- Covers the inner side of a toy spaceman's left thigh and shin, and closes the leg round the lever that carries the load.
- Datum: hip axis; positions are (back, up) in mm. Depths run inboard from the seam with the outer half.
- Seam outline to match: from -24 to 8 at 9 below the hip, -20 to 4 at 30 below, -20 to 9 at 47 below.
- The outer half has two 4.4 mm bosses, at (-3.3, -29.7) and (-15.4, -49.2). Each has a 1.8 mm hole and a 3.8 mm tip that stands 1 mm past the seam, and takes a 2.3 x 8 mm tapping screw with a 4.4 mm head.
- Lever: inner face 9 deep, with a 7.5 mm hole at the first boss. It leaves through the top of the thigh, from -6.4 to 5.5.
- The leg rocks 7.9° each way about a fixed 6.8 mm boss at the hip. A fixed 3 mm shaft also enters, at (-12, 0).
- A shoe collar stands inside the shin, up to 11.4 deep.
- Room: 14.7 deep beside the hips, 25 deep from 12 below them. The torso's underside is 12.6 above the hip axis.
- White, handled by children, 100,000 a year.

This half carries no drive load, so it is a 1.5 mm ABS shell. Thigh and shin are one moulding, which saves a joint at the knee and opens straight off its core.

Two screws enter from this side, where they show least. Their heads sit 2.5 mm from the seam, at the bottom of deep wells. The knee's tube is 7.2 mm across at the seam and passes through the lever's hole, which locates the shell on the lever. Two 1 mm ribs stop 0.1 mm short of the lever's face and limit its play.

The fixed shafts need a window, because the leg rocks round them. At 12 mm from the hip, the small shaft moves 12 × sin 7.9° = 1.65 mm each way. The window is 7.8 mm high near the seam and widens inboard by 3° a side, to about 9.2 mm at the shell's wall. There it leaves the shaft 9.2 / 2 - 1.5 - 1.65 = 1.45 mm. The window continues upward for the lever.

The shin's hem is cut away over the shoe, and a round boss hangs beside the ankle as styling.

CAD program (build123d, mm):

```python
"""Left leg inner, drawn where it stands in the upright toy: x to the toy's left, y back, z up.
The hip axis is at y = 5, z = 95; the seam is at x = 26, and depths run from it toward -x."""

import math
from bisect import bisect
from functools import cache
from itertools import accumulate
from build123d import *

WALL = 1.5
DRAFT = 1
RIB_DRAFT = 0.6
SHUT_OFF = 3  # draft where the mould's halves meet on each other
PLAY = 0.2  # on the diameter of moulded running fits
CLEAR_D = 2.6
SPIGOT_D = 3.8
WELL_D = 4.9
TUBE_D = 7.2
SPIGOT, SEAT = 1, 2.5  # from the seam to a boss's tip, and to the screw's head
HIP = (5, 95)
LINK_SPAN = 12  # the fixed 3 mm shaft stands this far ahead of the hip axis
LINK = (HIP[0] - LINK_SPAN, HIP[1])
LEG_X = 26  # seam of the legs, middle of the shoes
LEVER_X = 17
HIP_BAR_R = 3.5
GRIPS = [(3, 43), (3.4, 86.3)]  # where ribs keep the lever in place, 0.1 off its face
THIGH = ((66, -17.7, 5, 13, 39.5, 2.9), (67.8, -19.4, 6.5, 11.7, 40.5, 2.9), (75, -19.5, 9, 11.6, 40.4, 3), (86, -19.2, 13, 11.6, 39.2, 3), (96, -17.2, 14.5, 11.6, 37, 2.9), (102, -13, 14, 11.8, 34.3, 2.7), (105, -7.5, 12.5, 13, 31.5, 2.5), (106.3, -2, 10.5, 16, 29, 2.4))
KNEE_NECK = tuple((z, -15, 4, 14.8, 37.5, 2.8) for z in (58, 65, 72))
SHIN = ((20, -11, 24.5, 9, 48, 3.3), (27, -11.2, 24, 9.2, 47.8, 3.3), (34, -11.7, 22, 9.7, 47, 3.1), (41, -12.8, 18.5, 10.6, 44.8, 2.8), (48, -14.5, 13.5, 11.6, 41.5, 2.7), (54, -16.6, 9, 11.8, 40, 2.7), (60, -18.9, 6.8, 11.4, 41, 2.7), (63.6, -17, 5.5, 13, 39.3, 2.7))
SHIN_PLATES = [(48.5, 51, 0.4), (39, 43, 0.8)]  # top edge at the front and the back, and how far it stands proud
SHIN_HEM = {1: [(-20, 38), (-10, 36.2, 5), (-7.3, 30.7, 8), (-4.7, 21.8)], -1: [(-20, 38), (-9.5, 35.7, 5), (-6.3, 31, 8), (-4.2, 24.3)]}  # outside and inside, as far as its tip
KNEE, ANKLE_BOSS = (1.7, 65.3), (7, 22)
ANKLE_BOSS_BACK, ANKLE_BOSS_HEIGHTS = 15.8, {1: (21.6, 25.9), -1: (17.6, 20.7)}  # from the seam: its back; rim and face, outside and inside
LEG_SCREWS = [KNEE, (-10.4, 45.8)]
THIGH_PAD = Pos(41, -0.5, 87) * Rot(0, -10, 0)


def point(axis, u, v, w):
    """The point w along the axis; u and v are the other two coordinates in their usual order."""
    return Vector({"x": (w, u, v), "y": (u, w, v), "z": (u, v, w)}[axis])


def rect(u0, u1, v0, v1, r=0):
    return [(u0, v0, r), (u1, v0, r), (u1, v1, r), (u0, v1, r)]


def outline(corners, axis, w, grow=0):
    """A closed outline through corners (u, v, radius), moved outward by grow."""
    spots = [Vector(c[0], c[1]) for c in corners]
    hand = math.copysign(1, sum(a.cross(b).Z for a, b in zip(spots, spots[1:] + spots[:1])))
    runs = []
    for before, here, after, corner in zip(spots[-1:] + spots, spots, spots[1:] + spots[:1], corners):
        a, b = (here - before).normalized(), (after - here).normalized()
        turn = math.atan2(a.cross(b).Z, a.dot(b))
        tip = here + Vector(a.Y + b.Y, -a.X - b.X) * (hand * grow / (1 + a.dot(b)))
        r = max(corner[2] + grow * hand * math.copysign(1, turn), 0.1) if len(corner) > 2 and corner[2] else 0
        back = r * math.tan(abs(turn) / 2)
        runs.append([tip - a * back, tip + (b - a).normalized() * r * (1 / math.cos(turn / 2) - 1), tip + b * back] if r else [tip])
    runs = [[point(axis, p.X, p.Y, w) for p in run] for run in runs]
    edges = []
    for run, following in zip(runs, runs[1:] + runs[:1]):
        edges += [Edge.make_three_point_arc(*run)] if len(run) > 1 else []
        edges.append(Edge.make_line(run[-1], following[0]))
    return Wire(edges)


def prism(corners, axis, start, end, draft=DRAFT, grow=0):
    """The outline drawn from start to end along the axis, narrowing by the draft (widening, if that is negative)."""
    foot = outline(corners, axis, start, grow)
    if not draft:
        return Solid.extrude(Face(foot), point(axis, 0, 0, end - start))
    return Solid.make_loft([foot, outline(corners, axis, end, grow - abs(end - start) * math.tan(math.radians(draft)))], ruled=True)


def post(axis, at, d, start, end, draft=0):
    """A round post or hole, d across at its start, narrowing by the draft."""
    way = point(axis, 0, 0, end - start)
    plane = Plane(point(axis, *at, start), point(axis, 1, 0, 0), way)
    if not draft:
        return Solid.make_cylinder(d / 2, way.length, plane)
    return Solid.make_cone(d / 2, d / 2 - way.length * math.tan(math.radians(draft)), way.length, plane)


def turned(profile, axis, at=(0, 0), seam=(1, 0), angle=360):
    """The profile (radius, place along the axis) turned about the axis; three points in a list are an arc."""
    runs = [[point(axis, at[0] + r * seam[0], at[1] + r * seam[1], w) for r, w in (p if isinstance(p, list) else [p])] for p in profile]
    edges = []
    for run, following in zip(runs, runs[1:] + runs[:1]):
        edges += [Edge.make_three_point_arc(*run)] if len(run) > 1 else []
        edges += [Edge.make_line(run[-1], following[0])] if run[-1] != following[0] else []
    return Solid.revolve(Face(Wire(edges)), angle, Axis(point(axis, *at, 0), point(axis, 0, 0, 1)))


def rounded(end, following, depth):
    """Rows that close an end in a dome, which runs smoothly into the taper between the two given rows."""
    rows = []
    for f in (0.08, 0.2, 0.3, 0.4, 0.5, 0.6, 0.7, 0.8, 0.87, 0.93, 0.97, 0.99, 1):
        share = depth * (1 - math.sqrt(1 - f * f)) / (following[0] - end[0])
        s, a0, a1, high, n = (p + (q - p) * share for p, q in zip(end, following))
        rows.append((s, (a0 + a1 - (a1 - a0) * f) / 2, (a0 + a1 + (a1 - a0) * f) / 2, high * f, n))
    return rows


def even(rows, count=22):
    """Rows at even steps, on curves that pass through the given ones and never overshoot them."""
    steps = [math.hypot(b[0] - a[0], max(abs(v - u) for u, v in zip(a[1:4], b[1:4]))) for a, b in zip(rows, rows[1:])]
    rates = [[(v - u) / h for u, v in zip(a, b)] for a, b, h in zip(rows, rows[1:], steps)]
    slopes = [rates[0], *([2 * p * q / (p + q) if p * q > 0 else 0 for p, q in zip(a, b)] for a, b in zip(rates, rates[1:])), rates[-1]]
    ends, out = [0, *accumulate(steps)], []
    for i in range(count):
        s = ends[-1] * i / (count - 1)
        k = min(bisect(ends, s), len(steps)) - 1
        t, h = (s - ends[k]) / steps[k], steps[k]
        out.append([(1 + 2 * t) * (1 - t) ** 2 * a + t * (1 - t) ** 2 * h * p + t * t * (3 - 2 * t) * b + t * t * (t - 1) * h * q for a, b, p, q in zip(rows[k], rows[k + 1], slopes[k], slopes[k + 1])])
    return out


def arch(a0, a1, high, n):
    """Points at even steps over half a superellipse, whose feet lean in by the draft, and its direction at the feet."""
    centre, half = (a0 + a1) / 2, (a1 - a0) / 2
    lean = min(high * math.tan(math.radians(1.5 * DRAFT)), half / 2)
    turns = [k * math.pi / 200 for k in range(201)]
    rises = [0, *(math.sin(t) ** (2 / n) for t in turns[1:-1]), 0]
    fine = [(centre + (half - lean * r) * math.copysign(abs(math.cos(t)) ** (2 / n), math.cos(t)), high * r) for t, r in zip(turns, rises)]
    run = [0, *accumulate(math.dist(p, q) for p, q in zip(fine, fine[1:]))]
    spots = [(min(bisect(run, s), 200) - 1, s) for s in (run[-1] * k / 12 for k in range(13))]
    speed = run[-1] / 12 / math.hypot(lean, high)
    return [[p + (q - p) * (s - run[i]) / (run[i + 1] - run[i]) for p, q in zip(fine[i], fine[i + 1])] for i, s in spots], (-lean * speed, high * speed)


def hull(rows, along, pull, side, inset=0, domes=(0, 0), seam=0, rake=0):
    """A smooth half body that stands on its seam. Rows: place along it, from and to across it, height over the seam, fullness.
    It is moved inward by inset; each end is flat, or closed by a dome of the given depth."""
    across = next(a for a in "xyz" if a not in (along, pull))
    near = [(rows[max(k - 1, 0)], rows[min(k + 1, len(rows) - 1)]) for k in range(len(rows))]
    rows = [[r[0], *(r[i] + way * inset * math.hypot(1, (b[i] - a[i]) / (b[0] - a[0])) for i, way in ((1, 1), (2, -1), (3, -1))), r[4]] for r, (a, b) in zip(rows, near)]
    for way, depth in zip((1, -1), domes):
        first, *rest = rows[::way]
        edge = first[0] + way * inset
        if depth:
            rows = (rounded([edge, *first[1:]], rest[0], way * (depth - inset)) + rest)[::way]
        else:
            while way * (rest[0][0] - edge) < 0.3:
                first, *rest = rest
            share = (edge - first[0]) / (rest[0][0] - first[0]) if inset > 0 else 0
            rows = [[edge, *(p + (q - p) * share for p, q in zip(first[1:], rest[0][1:]))], *rest][::way]
    rows = even(rows)
    arches = []
    for k, (s, a0, a1, high, n) in enumerate(rows):
        tilt = math.tan(math.radians(DRAFT)) * (1 - 2 * k / (len(rows) - 1))
        place = lambda a, h, s=0, base=0: Vector(*({along: s + tilt * h, across: a, pull: base + side * h}[c] for c in "xyz"))
        spots, (lean, rise) = arch(a0, a1, high, n)
        arches.append(Edge.make_spline([place(a, h, s, seam + rake * s) for a, h in spots], [place(lean, rise), place(lean, -rise)], parameters=list(range(13)), scale=False))
    skin = Shell.make_loft([Wire([a]) for a in arches]).face()
    chords = [Edge.make_line(a @ 0, a @ 1) for a in (arches[0], arches[-1])]
    ends = [min(skin.edges(), key=lambda e: (e @ 0.5 - a @ 0.5).length) for a in (arches[0], arches[-1])]
    rims = [e for e in skin.edges() if e not in ends]
    return Solid(Shell([skin, Face(Wire([*rims, *chords])), *(Face(Wire([e, c])) for e, c in zip(ends, chords))]))


def well_tube(axis, at, seam, side, length=30):
    return post(axis, at, TUBE_D, seam, seam + side * length, -RIB_DRAFT)


def well(axis, at, seam, side, length=40):
    """The recess for the spigot, the screw's hole, and the way down to its head."""
    steps = [(0, -1), ((SPIGOT_D + PLAY) / 2, -1), ((SPIGOT_D + PLAY) / 2, SPIGOT), (CLEAR_D / 2, SPIGOT), (CLEAR_D / 2, SEAT), (WELL_D / 2, SEAT), (WELL_D / 2 + length * math.tan(math.radians(RIB_DRAFT)), length), (0, length)]
    return turned([(r, seam + side * w) for r, w in steps], axis, at)


@cache
def leg_hull(rows, side, inset=0):
    return hull([(z, front, back, outer - LEG_X if side > 0 else LEG_X - inner, n) for z, front, back, inner, outer, n in rows], "z", "x", side, inset, seam=LEG_X)


def on_leg(profile, at, side):
    """A round feature, with its profile measured out from the leg's seam."""
    shift = lambda p: [shift(q) for q in p] if isinstance(p, list) else (p[0], LEG_X + side * p[1])
    return turned([shift(p) for p in profile], "x", at, (0, -1))


def ankle_boss(side, inset=0):
    """The big boss that hangs beside the shoe, open at its back."""
    rim, face = ANKLE_BOSS_HEIGHTS[side]
    if inset:
        return on_leg([(0, 13), (12.3 - inset, 13), (12.1 - inset, rim - inset / 2), (8 - inset / 2, face - 1.2 * inset), (0, face - 1.2 * inset)], ANKLE_BOSS, side)
    return on_leg([(0, ANKLE_BOSS_BACK), (12.3, ANKLE_BOSS_BACK), (12.1, rim), (8, face), (5.9, face), (5.3, face - 0.6), (4.6, face - 0.6), (4.2, face - 0.2), (0, face - 0.2)], ANKLE_BOSS, side)


@cache
def leg_skin(side, inset=0):
    with BuildPart() as leg:
        add(leg_hull(THIGH, side, inset))
        add(leg_hull(KNEE_NECK, side, inset))
        add(leg_hull(SHIN, side, inset))
        add(on_leg([(0, 0), (7.6 - inset, 0), (7.3 - inset, 14.9 - inset / 2), (5.4 - inset / 2, 16.7 - inset), (0, 16.7 - inset)], KNEE, side))
        if side > 0:
            add(THIGH_PAD * prism([(-5.5, -12, 3.5), (3.5, -12, 3.5), (6, 11.5, 4.5), (-5.5, 11.5, 4.5)], "x", -inset, -6.5 - inset, -25, -inset * 0.65))
    return leg.part


def under_hem(side):
    return prism([*SHIN_HEM[side], (2, 26.3), (16, 26.3), (28, 28.3), (28, 5), (-20, 5)], "x", LEG_X - side, LEG_X + side * 28, -SHUT_OFF)


def leg_shell(side, inside):
    rim, face = ANKLE_BOSS_HEIGHTS[side]
    with BuildPart() as shell:
        add(leg_skin(side))
        add(on_leg([(0, 11), (12.45, 11), (12.3, ANKLE_BOSS_BACK), (0, ANKLE_BOSS_BACK)], ANKLE_BOSS, side))  # the ankle boss's root
        add(ankle_boss(side))
        for front, back, rise in SHIN_PLATES:
            add(prism([(-25, 21), (30, 21), (30, back), (-25, front)], "x", LEG_X, LEG_X + side * 28) & leg_hull(SHIN, side, -rise))
        add(leg_skin(side, WALL).cut(*inside, under_hem(side)), mode=Mode.SUBTRACT)
        add(under_hem(side) - on_leg([(0, ANKLE_BOSS_BACK), (12.3, ANKLE_BOSS_BACK), (12.1, rim), (12.1, face + 1), (0, face + 1)], ANKLE_BOSS, side), mode=Mode.SUBTRACT)
        add(ankle_boss(side, WALL), mode=Mode.SUBTRACT)
        flute = prism([(LEG_X + side * x, r) for x, r in ((rim - 0.3, 12.1), (face - 0.3, 8), (face + 1, 8), (face + 1, 12.6), (rim - 0.3, 12.6))], "z", -0.3, 0.3, 0)
        add([Pos(0, *ANKLE_BOSS) * Rot(a, 0, 0) * flute for a in range(15, 360, 60)], mode=Mode.SUBTRACT)
    return shell.part


def hip_window():
    """For the shafts and the lever's upper arm."""
    (y, z), front, half, wide = HIP, LINK[0] - 2.2, HIP_BAR_R + 0.4, 6
    window = [(front, z - half, 1.5), (y + half, z - half, 1.5), (y + half, z + 2), (y + wide, z + 5), (y + wide, 110), (y - wide - 0.6, 110), (y - wide - 0.6, z + half, 1.5), (front, z + half, 1.5)]
    return prism(window, "x", LEG_X + 1, 5, -SHUT_OFF)


@cache
def make_left_leg_inner():
    ribs = [prism(rect(y - 4.5, y + 15, z - 0.5, z + 0.5), "x", LEVER_X - 0.1, 5, -RIB_DRAFT) for y, z in GRIPS]
    with BuildPart() as shell:
        add(leg_shell(-1, [*ribs, *(well_tube("x", at, LEG_X, -1) for at in LEG_SCREWS)]))
        add([well("x", at, LEG_X, -1) for at in LEG_SCREWS], mode=Mode.SUBTRACT)
        add(hip_window(), mode=Mode.SUBTRACT)
    return shell.part


result = make_left_leg_inner()
```
